We need a wear pad between a hand-worked cam and the aluminium end of a folding drone arm; 1,800 a year, six to an aircraft.

Datum: where the link's axis meets the arm's flat seat. The seat is 25 mm wide, measured parallel to the cam's axis. Across that, it runs 7 mm to the open side and 14 mm to the other. It may be drilled.

An M5 link stands square to the seat and swings in from the open side, through a 6 mm slot in the seat. The cam has a radius of 9.5 mm and is 20 mm wide, with a 6 mm slot in its middle for the link. When shut, its centre lies 0.35 mm from the link's axis, towards the open side.

The link pulls the cam down with 0.9 kN through springs that can give another 0.4 mm. The link's length is adjustable. The cam must not creep out sideways when shaken. No grease: dust would stick.

A dry cam on aluminium would gall, so the pad is acetal, which slides without grease. It is injection moulded.

Its top has a hollow of the cam's own 9.5 mm radius, centred 0.35 mm off like the shut cam. The hollow is 0.8 mm deep, twice what the springs can still give, so the cam can't climb out. It is 7.6 mm wide, and the cam bears on 14 mm beside its slot: 900/(7.6 × 14) = 8.5 MPa, spread over an area instead of a line.

Under the hollow 2.5 mm of material remains. The pad covers 14 x 25 mm of the seat and has a 6 mm slot, open on the side where the link swings in. Two pegs, 4.08 mm in diameter and 15 mm apart, press into 4 mm holes in the seat on either side of that slot. The sides have 1° of draft.

The model, in OpenSCAD:

```openscad
// Cam saddle. A wear pad with the cam's own radius, on two pegs; the link swings in from -X

$fn = 96;

LATCH_H = 25;
LATCH_SLOT = 6;
LINK_D = 5;
SADDLE_FLOOR = 2.5;
SEAT_DEPTH = 0.8;
SADDLE_HALF = 7;
PEG_D = 4;
PEG_L = 6;
PEG_Z = 7.5;
CAM_R = 9.5;
CAM_THROW = 2;
CAM_PAST = 10;  // shut, the cam stands this many degrees past its high point
CAM_AT = -CAM_THROW * sin(CAM_PAST);
TAPER = 1;
PEG_CHAMFER = 0.5;
eps = 0.01;

h = LATCH_H / 2;
slot = LATCH_SLOT / 2;
floor_x = LINK_D / 2 + 0.5;

// Counterclockwise, square corners (u, v, corner radius)
outline = [
    [SADDLE_HALF, h, 1], [-SADDLE_HALF, h, 1],
    [-SADDLE_HALF, slot, 1], [floor_x, slot, 1],
    [floor_x, -slot, 1], [-SADDLE_HALF, -slot, 1],
    [-SADDLE_HALF, -h, 1], [SADDLE_HALF, -h, 1]
];

function xy(p) = [p[0], p[1]];
function unit(v) = v / norm(v);

// The arc of corner b between a and c, with the outline drawn in by inset, at height z.
function corner(a, b, c, inset, z) =
    let (
        along = unit(xy(b) - xy(a)),
        away = unit(xy(c) - xy(b)),
        turn = sign(along[0] * away[1] - along[1] * away[0]),
        side = turn * [along[1], -along[0]],
        centre = xy(b) + b[2] * (away - along),
        r = b[2] - turn * inset,
        steps = $fn / 4
    )
    [for (i = [0 : steps])
        let (t = 90 * i / steps, p = centre + r * (side * cos(t) + along * sin(t)))
        [p[0], p[1], z]];

function ring(points, inset, z) =
    let (n = len(points))
    [for (i = [0 : n - 1])
        each corner(points[(i + n - 1) % n], points[i], points[(i + 1) % n], inset, z)];

// A pad whose walls all lean inwards by the taper angle.
module tapered(points, height, taper) {
    low = ring(points, 0, 0);
    high = ring(points, height * tan(taper), height);
    n = len(low);
    polyhedron(
        points = concat(low, high),
        faces = concat(
            [[for (i = [0 : n - 1]) i]],
            [[for (i = [n - 1 : -1 : 0]) n + i]],
            [for (i = [0 : n - 1]) let (j = (i + 1) % n) [i, n + i, n + j]],
            [for (i = [0 : n - 1]) let (j = (i + 1) % n) [i, n + j, j]]
        ),
        convexity = 4
    );
}

// A peg hanging from z = 0, chamfered at its tip.
module peg() {
    r = PEG_D / 2 + 0.04;
    translate([0, 0, -PEG_L])
        rotate_extrude()
            polygon([
                [0, 0], [r - PEG_CHAMFER, 0], [r, PEG_CHAMFER],
                [r, PEG_L + 1], [0, PEG_L + 1]
            ]);
}

union() {
    difference() {
        tapered(outline, SADDLE_FLOOR + SEAT_DEPTH, TAPER);
        translate([CAM_AT, 0, SADDLE_FLOOR + CAM_R])
            rotate([90, 0, 0])
                cylinder(r = CAM_R, h = LATCH_H + 2 * eps, center = true, $fn = 240);
    }
    for (y = [-PEG_Z, PEG_Z])
        translate([0, y, 0])
            peg();
}
```
